Please design the piece that clamps two bearings into a ball screw's support block and holds the front shaft seal. Measure from the block's front face, outward positive.

The bearing's outer ring lies at -3.85 mm, or up to 0.24 deeper, in a 26 H7 pocket with a 0.5 chamfer. Press only on it, between diameters 22 and 25.4, and never on the block's face. Inside 22 the bearing's shield is sunk 0.3 mm below the ring's face. Four M4 socket screws, heads 7 x 4, go into the block on a 34.5 circle at 45° to its base. They pull 1.5 kN each; thrust adds up to 1 kN in all.

The seal is 22 x 4, with lips 0.3 and 2.8 from its back, which faces the bearing. They run on a 14 mm track from -2.9 to +0.5. A nut, 19 across its corners, turns from +3.6 outward. Its set screw takes a 1.5 mm key, radially at +6.6. The block's top is 17 above the axis and its base 22 below. Yearly need: 3,000.

The clamp force must all reach the ring, so a spigot does the pressing and the plate stays off the block. At 4.2 mm long it leaves a gap of 0.35 mm, or 0.11 mm with the deepest ring. Its diameter of 25.95 slides into the pocket.

I turn spigot and underside from C45 bar in one chucking, then hold it by the spigot to mill the 34 mm square, which ends level with the block's top. The part is blackened.

The plate is 5 mm thick, so its face at +5.35 lets the key pass. Counterbores 4 mm deep sink the screw heads and leave a 1 mm floor: 1,500 / (π x 7 x 1) = 68 MPa in shear, or about 80 MPa with the thrust.

The seal seat is 22 mm wide and 8.2 mm deep, ending at a 1 mm shoulder. This puts the lips at about -2.55 and -0.05, both on the track. The open seat in front gives the nut 1.5 mm all round.

The part in CadQuery (millimetres):

```python
"""Cover. z points outward from the plate's underside, which lies at +0.35 from the block's front face."""

import cadquery as cq

BEARING_D = 26
SEAL_D = 22
SEAL_LEAD = 0.4
STOP_D, STOP_T = 20, 1  # the shoulder between the seal and the bearing
CENTRE_W = 34
COVER_W, COVER_D, COVER_T, COVER_EDGE = CENTRE_W, 45, 5, 0.5
SPIGOT_D, SPIGOT_L, SPIGOT_EDGE = BEARING_D - 0.05, 4.2, 0.3
ROOT_R = 0.4  # at turned shoulders
FRONT_SEAT_DEPTH = COVER_T + SPIGOT_L - STOP_T
SCREW_CIRCLE, SCREW_HOLE, SCREW_CBORE = 34.5, 4.5, 7.7
HEAD_H = 4

spigot = (
    cq.Workplane("XY")
    .circle(SPIGOT_D / 2)
    .extrude(-SPIGOT_L)
    .faces("<Z")
    .edges()
    .chamfer(SPIGOT_EDGE)
)

cover = (
    cq.Workplane("XY")
    .circle(COVER_D / 2)
    .extrude(COVER_T)
    .intersect(cq.Workplane("XY").rect(COVER_W, COVER_W).extrude(COVER_T))
    .faces(">Z")
    .edges()
    .chamfer(COVER_EDGE)
    .faces("<Z")
    .edges("%CIRCLE")
    .chamfer(COVER_EDGE)
    .union(spigot)
    .edges(cq.selectors.NearestToPointSelector((0, 0, 0)))
    .fillet(ROOT_R)
)

cover = (
    cover.faces(">Z")
    .workplane(origin=(0, 0, COVER_T))
    .cboreHole(STOP_D, SEAL_D, FRONT_SEAT_DEPTH)
    .edges(cq.selectors.NearestToPointSelector((0, 0, COVER_T)))
    .chamfer(SEAL_LEAD)
    .faces(">Z")
    .workplane(origin=(0, 0, COVER_T))
    .polarArray(SCREW_CIRCLE / 2, 45, 360, 4)
    .cboreHole(SCREW_HOLE, SCREW_CBORE, HEAD_H)
)

result = cover
```
